Heights here are in mm above the arm on which a small outrunner motor stands. The part joins the rotor's magnets to its shaft and carries the propeller. It spins at up to 44,100 rpm unloaded, on a full battery, and passes 0.22 N m at peak.

A steel ring, 26.8 outside, 24.4 inside, lies from 4.6 to 13.4. Inside it stand fourteen magnets, 4.3 wide and 1 thick, from 6 to 14, so they rise 0.6 above the ring. They must be evenly spaced. The stator's windings reach 14.6 and need cooling air.

The shaft offers a collar 7.6 across with its face at 15.1, and above it a knurled seat of 5.23 diameter up to 17.7. The propeller's hub is clamped down at 18.3. Between 3.5 and 18.3 high there is free room outward to a 20 radius. Quantity: 12,000 a year.

Thin walls at high speed call for a strong, light metal, so the bell is turned from 7075-T6 and its vents are milled from above.

The ring's seat is 26.84 mm, with a film of adhesive. Outside it the skirt is barrel-shaped, about 0.5 mm thick near the rim and 0.98 mm at the belly; the ring's lead-in leaves 0.3 mm at the very edge. That is thin, but the bonded ring backs nearly all of it. Fourteen shallow pockets, 4.4 mm wide, take the magnets' upper ends, and the teeth between them set the spacing.

The ceiling is at 15.1 mm, 0.5 mm above the windings, and rests on the shaft's collar, which holds the bell square. The 5.2 mm bore presses on the knurl by 0.03 mm over only 2.3 mm of length; that is its weak spot. Ten vents in the crown leave five pairs of spokes and open the windings to the air.

CAD program (CadQuery, mm):

```python
"""Motor bell."""

from math import atan2, degrees, hypot, radians, tan
import cadquery as cq

WINDOW_R = 0.8
STATOR_D = 22
GLUE_GAP, AIR_GAP, LEAD_IN = 0.04, 0.2, 0.3
POLES = 14
MAGNET_T = 1
MAGNET_W = 4.3
MAGNET_TOP = 14
RING_BORE = STATOR_D + 2 * (AIR_GAP + MAGNET_T)
RING_D = 26.8
RING_TOP = 13.4
MOUTH_ANGLE = 30  # the ring's lead-in in the bell, which leaves a land on the rim
POCKET_W, POCKET_END, POCKET_R = MAGNET_W + 0.1, RING_BORE / 2 + 0.8, 1.3  # above the ring; the teeth between the pockets space the magnets
MAGNET_POCKET = [(x, s * POCKET_W / 2) for x, s in ((8, -1), (POCKET_END, -1), (POCKET_END, 1), (8, 1))]
BELL_SKIRT, BELL_BELLY, BELL_SHOULDER, BELL_CROWN, BELL_RIM = (13.9, 4.5), (14.4, 9.5), (13.6, 14.7), (13, 15.8), (12, 16.5)
BELL_ROOM_D, BELL_CEILING, BELL_DOME_Z = 23.2, 15.1, 17.4
SEAT_D, SEAT_Z = 12.4, 18.3
SPOKE_PAIRS = 5
VENT_FLOOR = 14.9
WIDE_VENT = [(6, 0), (11.6, -4.6), (11.6, 4.6)]
NARROW_VENT = [(6.5, -2.4), (11.7, -2), (11.7, 2), (6.5, 2.4)]
VENT_NICK = [(10.6, 2.7), (11.8, 3.7)]
BELL_BORE = 5.2


def window(corners, radius, floor, height):
    """A prism on the corners (x, y), its upright edges rounded by radius."""
    return (
        cq.Workplane("XY", origin=(0, 0, floor))
        .polyline(corners).close()
        .extrude(height)
        .edges("|Z").fillet(radius)
    )


def cut_around(body, tool, count, start=0.0):
    """The body less count copies of the tool, evenly spaced about Z."""
    for k in range(count):
        body = body.cut(tool.rotate((0, 0, 0), (0, 0, 1), start + k * 360 / count))
    return body


seat, bore = (RING_D + GLUE_GAP) / 2, BELL_BORE / 2
bell = (
    cq.Workplane("XZ")
    .moveTo(*BELL_SKIRT)
    .threePointArc(BELL_BELLY, BELL_SHOULDER)
    .threePointArc(BELL_CROWN, BELL_RIM)
    .lineTo(SEAT_D / 2, BELL_DOME_Z)
    .lineTo(SEAT_D / 2, SEAT_Z)
    .lineTo(bore, SEAT_Z)
    .lineTo(bore, BELL_CEILING + LEAD_IN)
    .lineTo(bore + LEAD_IN, BELL_CEILING)
    .lineTo(BELL_ROOM_D / 2, BELL_CEILING)
    .lineTo(BELL_ROOM_D / 2, RING_TOP)
    .lineTo(seat, RING_TOP)
    .lineTo(seat, BELL_SKIRT[1] + LEAD_IN)
    .lineTo(seat + LEAD_IN * tan(radians(MOUTH_ANGLE)), BELL_SKIRT[1])
    .close()
    .revolve(360, (0, 0, 0), (0, 1, 0))
)

magnet_pocket = window(MAGNET_POCKET, POCKET_R, RING_TOP, MAGNET_TOP - RING_TOP)
bell = cut_around(bell, magnet_pocket, POLES)

(x0, y0), (x1, y1) = VENT_NICK
nick = (
    cq.Workplane("XY", origin=(0, 0, VENT_FLOOR))
    .center((x0 + x1) / 2, (y0 + y1) / 2)
    .slot2D(hypot(x1 - x0, y1 - y0) + 2 * WINDOW_R, 2 * WINDOW_R, degrees(atan2(y1 - y0, x1 - x0)))
    .extrude(SEAT_Z)
)
wide_vent = window(WIDE_VENT, WINDOW_R, VENT_FLOOR, SEAT_Z).union(nick).union(nick.mirror("XZ"))
narrow_vent = window(NARROW_VENT, WINDOW_R, VENT_FLOOR, SEAT_Z)
bell = cut_around(bell, wide_vent, SPOKE_PAIRS)
bell = cut_around(bell, narrow_vent, SPOKE_PAIRS, 180 / SPOKE_PAIRS)

result = bell
```
